Between a toothed rack and the gear on a robot's rear axle sits this free-running wheel, which passes the rack's push on and reverses its sense. Measured from the rack's middle plane, the rack's teeth reach from -6 to +6 mm and the axle gear's from -18 to -8 mm, both of module 1.25 and 20 degrees; the wheel's axis is 12.5 mm from the rack's pitch line and 29.5 mm from the axis of the gear, which has 27 teeth. It turns on two flanged ball bearings, 8 x 16 x 5 mm with 1 mm flanges, on a fixed shaft whose retaining clips leave at least 29.7 mm between them, swings 344 degrees to and fro at each 75 mm stroke, bears up to 65 N at the teeth indoors, and is made once a year.

A pitch radius of 12.5 mm at module 1.25 means 20 teeth. One row of teeth, 25 mm long, meets both rack and gear, so no torque passes through a joint or the shaft.

For a single piece I print it, in PETG, which is tougher than PLA for teeth that are loaded to and fro. On the gear's 10 mm of width, 65 N gives 65/(10 x 1.25 x 0.3) = 17 MPa at the tooth root. Each tooth is 0.2 mm thinner than half the pitch, so printed flanks don't bind.

It stands on a flange of 32 x 2.4 mm while it prints, and the flange stays 1 mm clear of the rack's edge. One through bore of 15.94 mm is reamed after printing, so both bearings sit in line with a light press. About 3 mm of wall is left under the teeth. With its bearings' flanges the wheel is 29.4 mm long, which leaves at least 0.3 mm of end play.

The model, in CadQuery:

```python
"""Idler. z = 0 is its toothed end, at -18 mm from the rack's middle plane; z runs toward the plus side, where the flange ends at +9.4 mm."""

from math import acos, cos, degrees, pi, radians, sin, tan
import cadquery as cq

MODULE, PRESSURE_ANGLE, BACKLASH = 1.25, 20, 0.4
IDLER_TEETH = 20
RACK_W = 12
RACK_SIDE = RACK_W / 2 + 1  # the idler's flange stands clear of the rack
F688 = (8, 16, 5)
TIGHT = 0.06  # the bore is reamed this much under its bearings; their flanges carry the load along the axis
IDLER_FLANGE_D, IDLER_FLANGE_T = 32, 2.4
IDLER_FROM = -18


def polar(r, angle, about=(0, 0)):
    return about[0] + r * cos(radians(angle)), about[1] + r * sin(radians(angle))


def gear_outline(teeth):
    """Involute teeth, the first along x."""
    pitch_r = MODULE * teeth / 2
    base_r, tip_r, root_r = pitch_r * cos(radians(PRESSURE_ANGLE)), pitch_r + MODULE, pitch_r - 1.25 * MODULE

    def half(r):
        roll, at_pitch = acos(min(base_r / r, 1)), radians(PRESSURE_ANGLE)
        return degrees((pi * MODULE - BACKLASH) / (4 * pitch_r) + tan(at_pitch) - at_pitch - tan(roll) + roll)

    radii = [base_r + (tip_r - base_r) * f for f in (0, 0.2, 0.55, 1)]
    outline = cq.Workplane("XY").moveTo(*polar(root_r, -half(base_r)))
    for k in range(teeth):
        mid, gap = 360 * k / teeth, 360 / teeth
        outline = (
            outline.lineTo(*polar(base_r, mid - half(base_r)))
            .spline([polar(r, mid - half(r)) for r in radii[1:]], includeCurrent=True)
            .threePointArc(polar(tip_r, mid), polar(tip_r, mid + half(tip_r)))
            .spline([polar(r, mid + half(r)) for r in radii[-2::-1]], includeCurrent=True)
            .lineTo(*polar(root_r, mid + half(base_r)))
            .threePointArc(polar(root_r, mid + gap / 2), polar(root_r, mid + gap - half(base_r)))
        )
    return outline.close()


idler = (
    gear_outline(IDLER_TEETH)
    .extrude(RACK_SIDE - IDLER_FROM)
    .faces(">Z")
    .workplane()
    .circle(IDLER_FLANGE_D / 2)
    .extrude(IDLER_FLANGE_T)
    .faces(">Z")
    .workplane()
    .hole(F688[1] - TIGHT)
)

# break both mouths of the bore
idler = idler.edges(cq.selectors.RadiusNthSelector(0)).chamfer(0.3)

result = idler
```
